The lesson book's alien rides on a toy robot's shoulder, and pupils take it off and put it back by hand. It stands on a 1 mm sheet; from the figure's middle, with the robot's head as the positive side, that sheet has two slots in line, 1.6 mm wide, from −16.3 to −5 mm and from 4.7 to 16 mm, and the head's wall starts at 28.5 mm. Under the sheet, walls cross the line between 7 and 10 mm and leave only 2.8 mm below the sheet's upper face. The figure must stand upright and not slide off when the robot is carried, and it should be no taller than the 73 mm head beside it. 10,000 a year.

A flat figure is enough, so it is one piece of 1 mm card, die-cut with no creases. It is 54.8 mm wide, which leaves 1.1 mm to the head, and stands 57.7 mm high.

Under one leg a hook goes through the first slot and slides 5 mm toward the head. Its throat is exactly as wide as the sheet is thick, so it grips without play and keeps the figure upright. Under the other foot a plain tab keeps it from turning. The tab is only 2.5 mm deep, because it has to pass over the walls below on its way home.

A nib of 0.4 mm under one sole presses the sheet down during the slide, then clicks into the free end of the first slot. That stops the figure from sliding back until it is pulled.

The feelers are 1.2 mm wide and will tear first; that is the price of the drawing's look.

The model, in build123d:

```python
"""Alien. A flat figure; its origin lies between its soles."""

from build123d import *

T = 1
PLAY = 0.3  # between two sheets that slide past each other
TIGHT = 0.1  # where a lock seats
RELIEF = 3  # the narrowest waste beside a tab or prong
HOOK, SMALL_HOOK = 10, 6  # necks of the hooks, which pass their slots freely and are then slid home
HOOK_H, SLIDE, HOOK_LEAD = 5, 5, 1.5  # a hook's depth, its slide and its lead-in
TUCK_R = 5
ALIEN_R, ALIEN_Z = 18.5, 29
ALIEN_LEG = (5, 9.5)
ALIEN_TOE, ALIEN_INSTEP = 20.5, (13, 6.5)
ALIEN_ARM, ALIEN_ARM_W = ((17.5, 31), (21, 24), (21.5, 14.5)), 3.6
CLAW_R, CLAW_W = 5, 2.4
FEELER, FEELER_W, FEELER_BALL = ((4, 46.5), (9.5, 52.5), (17, 55)), 1.2, 5.4
ALIEN_HOOK, ALIEN_TAB, ALIEN_TAB_H = -8, 13, 2.5  # they slide toward the head; the hook grips the shoulder's top without play, so that it stands upright
ALIEN_NIB = 0.4  # under one sole: it presses the shoulder's top down and clicks into the slot's free end
Y = Vector(0, 1, 0)


def at_y(y):
    """Sketch plane with x, z; it extrudes toward the front."""
    return Plane.XZ.offset(-y)


def panel(u0, u1, v0, v1, side=None, r=TUCK_R):
    """A rectangle between its edges; the two corners toward side are rounded."""
    with BuildSketch() as sheet:
        with Locations(((u0 + u1) / 2, (v0 + v1) / 2)):
            Rectangle(abs(u1 - u0), abs(v1 - v0))
        if side:
            fillet(sheet.vertices().group_by(Axis((0, 0, 0), side))[-1], r)
    return sheet.sketch


def outline(*corners):
    """A straight-edged shape."""
    with BuildSketch() as shape:
        with BuildLine():
            Polyline(*corners, close=True)
        make_face()
    return shape.sketch


def hook(u, v, toward, nose, neck=HOOK, throat=T + TIGHT):
    """A hook with its root at u, v, standing out toward that angle; its nose points to the left (1) or right (-1), behind a sheet that fills its throat."""
    heel, toe, top = -neck / 2, neck / 2 + SLIDE - PLAY, throat + HOOK_H
    corners = [(0, heel), (top - HOOK_LEAD, heel), (top, heel + HOOK_LEAD), (top, toe - HOOK_LEAD), (top - HOOK_LEAD, toe),
               (throat + T, toe), (throat, toe - HOOK_LEAD), (throat, neck / 2), (0, neck / 2)]
    return outline(*[(a, nose * b) for a, b in corners]).moved(Location((u, v), toward))


wrist, nib = ALIEN_ARM[-1], ALIEN_HOOK - SMALL_HOOK / 2 - SLIDE - PLAY + TIGHT
with BuildPart() as alien:
    with BuildSketch(at_y(0)):
        add(panel(*ALIEN_LEG, 0, ALIEN_Z))
        with BuildLine():  # foot
            ThreePointArc((ALIEN_TOE, 0), ALIEN_INSTEP, (ALIEN_LEG[1] - 1, ALIEN_INSTEP[1] - 1))
            Polyline((ALIEN_LEG[1] - 1, ALIEN_INSTEP[1] - 1), (ALIEN_LEG[1] - 1, 0), (ALIEN_TOE, 0))
        make_face()
        SlotArc(Edge.make_three_point_arc(*ALIEN_ARM), ALIEN_ARM_W)
        SlotArc(Edge.make_circle(CLAW_R, Plane((wrist[0], wrist[1] - CLAW_R - 0.5)), 20, 160), CLAW_W)
        SlotArc(Edge.make_three_point_arc(*FEELER), FEELER_W)
        with Locations(FEELER[-1]):
            Circle(FEELER_BALL / 2)
        mirror(about=Plane.YZ)
        with Locations((0, ALIEN_Z)):
            Circle(ALIEN_R)
        add(hook(ALIEN_HOOK, 0, -90, 1, SMALL_HOOK, T))
        add(outline((nib, 0), (nib, -ALIEN_NIB), (nib + RELIEF, 0)))
        add(panel(ALIEN_TAB - SMALL_HOOK / 2, ALIEN_TAB + SMALL_HOOK / 2, -ALIEN_TAB_H, 0, -Y, T))
    extrude(amount=T)

result = alien.part
```
